The outermost row of bricks on a cart needs a wall, so that leaning columns cannot fall off sideways. One piece.

Datum: distance back from the cart's front, height above the ground. The wall lies flat against the frame's side (rails at 310–340 and 530–560 mm), against an upright whose front face passes 718 mm at height 560 and leans back by 15°, and against a top rail at 1710–1730 mm that ends at 1650. Two outer posts, 40 mm wide, clamp over it at 1039.5 and 1630 mm. Their screws pass at heights 325, 545 and 1720, inside spacer sleeves of 12 mm diameter and 3.5 mm length, which should carry the clamping force.

The rearmost column is 1 m tall and leans back by 15°; its middle stands at 1711 mm, height 638. Support its upper half at least to its centreline. Sideways push is a few newtons. Keep above 290 mm, clear of the wheels, and keep it light.

A few newtons over a large area call for something light rather than strong. I use rigid foam board with plastic faces, 3 mm thick, and cut it by laser in one piece. It is thinner than the 3.5 mm sleeves, so they take the screws' force and the foam is not crushed. Six holes of 12.3 mm let them through.

The front edge follows the upright's 15° lean, from height 305 to 1730 mm. The main sheet ends at 1650 mm with the top rail and the rear post.

The last column leans out beyond that, so the upper part runs on in a triangular tail to 2050 mm at height 1685. At half the column's height, 1121 mm, the tail reaches 1849 mm and the column's centreline is at 1840 mm. Higher up the margin grows. The tail hangs free behind the post and is the part most easily bent.

CAD program (FreeCAD, mm):

```python
"""Side wall, drawn lying flat: x is the distance back from the cart's front, y the height above the ground."""

import FreeCAD as App
import Part
from FreeCAD import Vector
from math import cos, radians, tan

BAR, STICK = 30, 20
BELLY, DECK = 310, 560
LOW_Z, HIGH_Z = BELLY + BAR / 2, DECK - BAR / 2
LEAN = 15
SLOPE = tan(radians(LEAN))
RACK_TOP = 1730
UPRIGHT_Y = 739  # its middle, at deck height
UPRIGHT_HALF = STICK / cos(radians(LEAN))
OUTER_POST_Y = (UPRIGHT_Y + (RACK_TOP - STICK / 2 - DECK) * SLOPE - UPRIGHT_HALF / 2, 1630)  # the front one meets the upright's slot
OUTER_POST_FOOT = BELLY - 5
OUTER_SCREWS = (LOW_Z, HIGH_Z, RACK_TOP - STICK / 2)
SIDE_RAIL_END = OUTER_POST_Y[1] + STICK
SIDE_TAIL = (2050, 1685)
FOAM_T = 3
POST_SLEEVE = (12, 3.5)  # carries the outer posts' screw force through the foam board


def upright_y(z):
    return UPRIGHT_Y + (z - DECK) * SLOPE


def outline(points):
    corners = [Vector(x, y, 0) for x, y in points]
    return Part.Face(Part.makePolygon(corners + corners[:1]))


def upright_front(z):
    return upright_y(z) - UPRIGHT_HALF


def make_side_wall():
    low, top, end = OUTER_POST_FOOT, RACK_TOP, SIDE_RAIL_END
    sketch = outline([(upright_front(low), low), (end, low), (end, DECK), SIDE_TAIL, (end, SIDE_TAIL[1]), (end, top), (upright_front(top), top)])
    wall = sketch.extrude(Vector(0, 0, FOAM_T))
    holes = [
        Part.makeCylinder((POST_SLEEVE[0] + 0.3) / 2, FOAM_T + 2, Vector(y, z, -1))
        for y in OUTER_POST_Y
        for z in OUTER_SCREWS
    ]
    return wall.cut(holes)


result = make_side_wall()
Part.show(result)
```
